We need the thermal trip blade for one pole of a 32 A breaker. It carries the pole's current, and on a lasting overload of 1.3 times it must bend rearward and push a latch's peg.

Heights are from the setting screw's axis in the steady leg that carries the blade; depths are from that leg's front face. The leg is 8 mm wide and flat from 3.4 mm below the screw. A braid joins the blade's rear face 19.2 mm up, 3.5 mm off centre. With the breaker on, the 1.8 mm peg stands about 24.2 mm up and 2.2 mm in front. It leaves rearward and upward at 45°. It spans 1.2 to 2.8 mm off centre, where the latch's arm begins.

The chamber is 15.4 mm wide. Aim for 3.3 A/mm² at rated current, so that the blade heats like those of our other ratings. Surroundings reach 40 °C; 24,000 a year.

The blade is heater and actuator in one, so its section follows from the current: 12 x 0.8 mm gives 32 / 9.6 = 3.3 A/mm². At 12 mm wide it keeps 1.7 mm from each chamber wall, and the off-centre braid has full width to land on. It is blanked from bimetal strip and bent in the same tooling.

A straight foot 3.5 mm high is brazed to the leg. Above it the blade leans forward by 4°, so it touches the leg only at the foot and is free to bend.

Between 20.7 and 22.7 mm up, it narrows to 4 mm. The tip then overlaps the peg by 0.8 mm and still passes the latch's arm with 0.8 mm to spare.

The tip is bent to 28°. Its push is then 17° off the peg's path, where a straight blade would be 41° off. About 0.3 mm separates it from the peg when cold. The trip point has to be tested.

The model, in build123d:

```python
"""Bimetal 32A. X runs rearward, Y up and Z across from the blade's middle; the setting screw's axis is at Y = 10.3, and the leg's front face at X = 20.7."""

import math
from typing import NamedTuple
from build123d import *

CASE_L = 80
SHOULDER = 44
COIL_X, COIL_Y, COIL_BORE = -8.4, 34.5, 7.7
BIMETAL_X, BIMETAL_FOOT, BIMETAL_ROOT, BIMETAL_T = 20.7, 7, 10.5, 0.8
BIMETAL_L, BIMETAL_LEAN, BIMETAL_TIP_L, BIMETAL_TIP_LEAN, BIMETAL_TIP_W, BIMETAL_TAPER = 19.8, 4, 6.8, 28, 4, (31, 33)


class Braid(NamedTuple):
    """A rope of bare, fine-stranded copper bunches, as it lies with the contacts open; a pole with two has the second as a mirror image."""
    bunches: int
    mm2: float
    free: float
    loop: tuple
    contact_weld: tuple  # X and Y, about the rocker's shaft
    fixed_weld: tuple  # Y and Z
    contact_out: tuple  # the way out of a weld: an angle in the pole's plane, and one out of it
    fixed_out: tuple
    mirrors: tuple = (1,)


BRANCH_ARCH = ((12.5, 32, -3.7), (15, 35.7, -5.5), (19.5, 35.8, -5.2), (21.8, 33, -2))
BRANCH_CONTACT_WELD, BIMETAL_WELD_Y = (-0.5, -15), 29.5
HEAVY_BRAID = Braid(bunches=5, mm2=0.75, free=25, loop=BRANCH_ARCH, contact_weld=BRANCH_CONTACT_WELD, fixed_weld=(BIMETAL_WELD_Y, 3.5), contact_out=(125, -30), fixed_out=(60, -35))


class Rating(NamedTuple):
    """Coil, bimetal and braid for one rated current."""
    amps: int
    wire: float
    turns: float
    pitch: float
    lead_hole: float
    bimetal_w: float
    braid: Braid

    @property
    def radius(self):
        return (COIL_BORE + self.wire) / 2

    @property
    def slope(self):
        return self.pitch / (2 * math.pi * self.radius)

    def lead_x(self, end, y):
        """Where the coil's forward (-1) or rearward (1) lead passes the height y."""
        return COIL_X + end * (self.turns * self.pitch / 2 + (COIL_Y - y) * self.slope)


C32 = Rating(32, wire=2.5, turns=4.5, pitch=2.8, lead_hole=2.65, bimetal_w=12, braid=HEAVY_BRAID)


def polar(radius, angle, centre=(0, 0)):
    return (centre[0] + radius * math.cos(math.radians(angle)), centre[1] + radius * math.sin(math.radians(angle)))


def outline(*points):
    with BuildSketch() as sketch:
        Polygon(*points, align=None)
    return sketch.sketch


class Fold(NamedTuple):
    """A strip folded along its middle line, with one inside radius."""
    plane: Plane
    path: list
    thickness: float
    radius: float

    def section(self):
        points = [Vector(*point) for point in self.path]
        ways = [(b - a).normalized() for a, b in zip(points, points[1:])]
        edges, corners = {1: [], -1: []}, []
        for k, point in enumerate(points):
            a, b = ways[max(k - 1, 0)], ways[min(k, len(ways) - 1)]
            for side, edge in edges.items():
                edge.append(point + Vector(-a.Y - b.Y, a.X + b.X) * side * self.thickness / 2 / (1 + a.dot(b)))
                if 0 < k < len(ways):
                    corners.append((edge[-1], self.radius + self.thickness * (a.cross(b).Z * side < 0)))
        with BuildSketch() as sketch:
            Polygon(*edges[-1], *reversed(edges[1]), align=None)
            for corner, size in corners:
                fillet(sketch.vertices().sort_by_distance(corner)[0], size)
        return self.plane * sketch.sketch


def bimetal_fold():
    root = (BIMETAL_X - BIMETAL_T / 2, BIMETAL_ROOT)
    knee = polar(BIMETAL_L, 90 + BIMETAL_LEAN, root)
    return Fold(Plane.XY, [(root[0], BIMETAL_FOOT), root, knee, polar(BIMETAL_TIP_L, 90 + BIMETAL_TIP_LEAN, knee)], BIMETAL_T, BIMETAL_T)


def bimetal_plan(rating, *lengths):
    """The blade seen flat on, from a place below its foot, both ends of its taper and a place beyond its tip."""
    edge = list(zip(lengths, (rating.bimetal_w / 2, rating.bimetal_w / 2, BIMETAL_TIP_W / 2, BIMETAL_TIP_W / 2)))
    return outline(*[(x, -y) for x, y in edge], *reversed(edge))


rating = C32

with BuildPart() as blade:
    extrude(bimetal_fold().section(), amount=rating.bimetal_w, both=True)
    extrude(Plane.YZ * bimetal_plan(rating, 0, *BIMETAL_TAPER, SHOULDER), amount=CASE_L, mode=Mode.INTERSECT)

result = blade.part
```
